- Drives the lower plate of a lapping machine from an upright countershaft. The shaft turns at 96 rpm, the plate at 60.
- Heights count from the lower face of the plate's wheel.
- Wheel: 80 teeth, module 4, 20°, from 0 to 40 mm. Centres are 260 mm apart, within 0.1 mm. The shaft's gearbox sets its height, so that can be slightly off.
- Shaft: 42 mm, with a key 12 mm wide that stands 3 mm out. A spacer ends at -2 mm, and a 50 mm collar begins at 42 mm.
- Sensor: inductive, range 4 mm, looking down from 56 mm, 72 mm from the shaft's axis. It needs eight pulses for each turn of the plate.
- Torque: 680 N m at the plate at worst, so 680 / 1.6 = 425 N m here.
- Dry housing, brushed with grease.
- Build rate: 60 a year.

Speed ratio and centre distance leave one answer: 50 teeth of module 4, with a pitch circle of 200 mm.

At 425 N m the tooth force is 425 / 0.1 = 4,250 N. Over the wheel's 40 mm face that bends a tooth with about 4,250 / (40 × 4 × 0.41) = 65 MPa. Wear matters more than strength, so the pinion is hobbed from 42CrMo4 and nitrided. The bore is ground last, to remove what nitriding has moved.

The teeth are 44 mm long, 2 mm more than the wheel's at each end, so its whole face still bears if the shaft sits a little high or low. Each tooth is 0.28 mm thin at the pitch circle. An error of 0.1 mm in the centres takes only 0.07 mm of that play.

The pinion also serves the sensor. Eight pulses a turn of the plate are 8 × 50 / 80 = 5 here, so the top has five M12 threads at 72 mm radius. Screw heads 12 mm high pass 2 mm under the sensor; between them the steel is 14 mm away, out of range.

The model, in build123d:

```python
"""Main pinion. z = 0 is its lower end, 2 mm below the lower face of the plate's wheel."""

import math
from build123d import *

TARGETS, TARGET_R, TARGET_SCREW = 5, 72, 12
MAIN_MODULE = 4
MAIN_PINION = 50
MAIN_FACE = 40
PINION_LAP = 2
HUB_ROOT = 2.5  # fillet between a hub and its wheel
BACKLASH, ROOT_ROUND = 0.07, 0.1  # shares of the module: each tooth is thinned by one, and its root is rounded as high as the other
COUNTER_D = 42
KEYS = {11: (4, 4, 2.5), 16: (5, 5, 3), 18: (6, 6, 3.5), 24: (8, 7, 4), 28: (8, 7, 4), 35: (10, 8, 5), 40: (12, 8, 5), 42: (12, 8, 5), 58: (12, 8, 5), 95: (20, 12, 7.5)}  # by shaft diameter: the key's width, height and depth in the shaft, DIN 6885; smaller than that for 58 and 95
KEYWAY_PLAY = 0.3  # over the key's back
UP = (0, 0, 1)
DOWN = (0, 0, -1)
UNDER = (Align.CENTER, Align.CENTER, Align.MAX)


def polar(r, angle):
    return r * math.cos(math.radians(angle)), r * math.sin(math.radians(angle))


def circle_of(r, count, start=0, z=0, centre=(0, 0)):
    return [(centre[0] + x, centre[1] + y, z) for x, y in (polar(r, start + 360 * k / count) for k in range(count))]


def outline(points):
    """A face through (x, y) or (x, y, corner radius), looking along +z."""
    runs = []
    for before, point, after in zip([points[-1], *points], points, [*points[1:], points[0]]):
        p = Vector(*point[:2])
        if len(point) < 3:
            runs.append([p])
            continue
        a, b = (Vector(*before[:2]) - p).normalized(), (Vector(*after[:2]) - p).normalized()
        half = math.acos(a.dot(b)) / 2
        leg = point[2] / math.tan(half)
        runs.append([p + a * leg, p + (a + b).normalized() * (point[2] / math.sin(half) - point[2]), p + b * leg])
    edges = []
    for run, following in zip(runs, [*runs[1:], runs[0]]):
        if len(run) == 3:
            edges.append(Edge.make_three_point_arc(*run))
        if (following[0] - run[-1]).length > 1e-6:
            edges.append(Edge.make_line(run[-1], following[0]))
    face = Face(Wire(edges))
    return face if face.normal_at().Z > 0 else -face


def section(*points):
    """Half the section of a round piece, through (diameter, z) or (diameter, z, corner radius)."""
    return Plane.XZ * outline([(p[0] / 2, *p[1:]) for p in points])


def hollow(*points):
    """Bores the piece along its axis, through (diameter, z)."""
    revolve(section((0, points[0][1]), *points, (0, points[-1][1])), Axis.Z, mode=Mode.SUBTRACT)


def oblong(w, h, r=0, at=(0, 0, 0)):
    return Pos(*at) * outline([(x * w / 2, y * h / 2, r)[: 3 if r else 2] for x, y in ((1, -1), (1, 1), (-1, 1), (-1, -1))])


def teeth(module, count, z=0, inside=False):
    """Involute teeth of 20 degrees with rounded roots and one tooth on +x; inside: the room in a ring gear, with one gap on +x."""
    pressure, pitch, rounding = math.radians(20), module * count / 2, ROOT_ROUND * module
    base, backlash = pitch * math.cos(pressure), module * (-BACKLASH if inside else BACKLASH)
    inner, outer = pitch - module * (1 if inside else 1.25), pitch + module * (1.25 if inside else 1)
    flank = (inner, pitch, outer - rounding) if inside else (inner + rounding, pitch, outer)

    def half(r):
        roll = math.acos(min(1, base / r))
        return math.degrees((math.pi * module / 2 - backlash) / (2 * pitch) + math.tan(pressure) - pressure - math.tan(roll) + roll)

    edges, step = [], 360 / count
    for k in range(count):
        rise, fall, following = ([polar(r, n * step + side * half(r)) for r in flank] for n, side in ((k, -1), (k, 1), (k + 1, -1)))
        arcs = rise, (rise[2], polar(outer, k * step), fall[2]), fall[::-1], (fall[0], polar(inner, (k + 0.5) * step), following[0])
        edges += [Edge.make_three_point_arc(*points) for points in arcs]
    return Pos(0, 0, z) * Face(Wire(edges))


def facing(point, way):
    """The place whose +z points against way: a screw placed so goes in along way."""
    return Plane(Vector(*point), z_dir=-Vector(*way)).location


def boss(places, d, long, way=UP, mode=Mode.ADD):
    with Locations(*[facing(p, way) for p in places]):
        Cylinder(d / 2, long, align=UNDER, mode=mode)


def drill(places, d, depth, way=DOWN):
    boss(places, d, depth, way, Mode.SUBTRACT)


def keyway_reach(bore):
    _, high, sunk = KEYS[bore]
    return bore / 2 + high - sunk + KEYWAY_PLAY


def keyway(bore, z0, z1, turn=0):
    extrude(Rot(0, 0, turn) * oblong(keyway_reach(bore), KEYS[bore][0], at=(keyway_reach(bore) / 2, 0, z0)), z1 - z0, mode=Mode.SUBTRACT)


def plain_bore(d, z0, z1):
    hollow((d + 2, z0), (d, z0 + 1), (d, z1 - 1), (d + 2, z1))


def keyed_bore(d, z0, z1):
    plain_bore(d, z0, z1)
    keyway(d, z0, z1)


def hub(d, root, end, edge=0.5):
    """Stands on a wheel's side at the height root, where it has a fillet."""
    revolve(section((0, root), (d + 2 * HUB_ROOT, root), (d, root, HUB_ROOT), (d, end - math.copysign(edge, end - root)), (d - 2 * edge, end), (0, end)), Axis.Z)


def pinion(module, count, face, bore, hub_d=0, hub_h=0):
    """Teeth above a hub, on a keyed bore."""
    extrude(teeth(module, count, hub_h), face + 2 * PINION_LAP)
    if hub_h:
        hub(hub_d, hub_h, 0)
    keyed_bore(bore, 0, hub_h + face + 2 * PINION_LAP)


with BuildPart() as part:
    pinion(MAIN_MODULE, MAIN_PINION, MAIN_FACE, COUNTER_D)
    drill(circle_of(TARGET_R, TARGETS, 0, MAIN_FACE + 2 * PINION_LAP), TARGET_SCREW, 22)

result = part.part
```
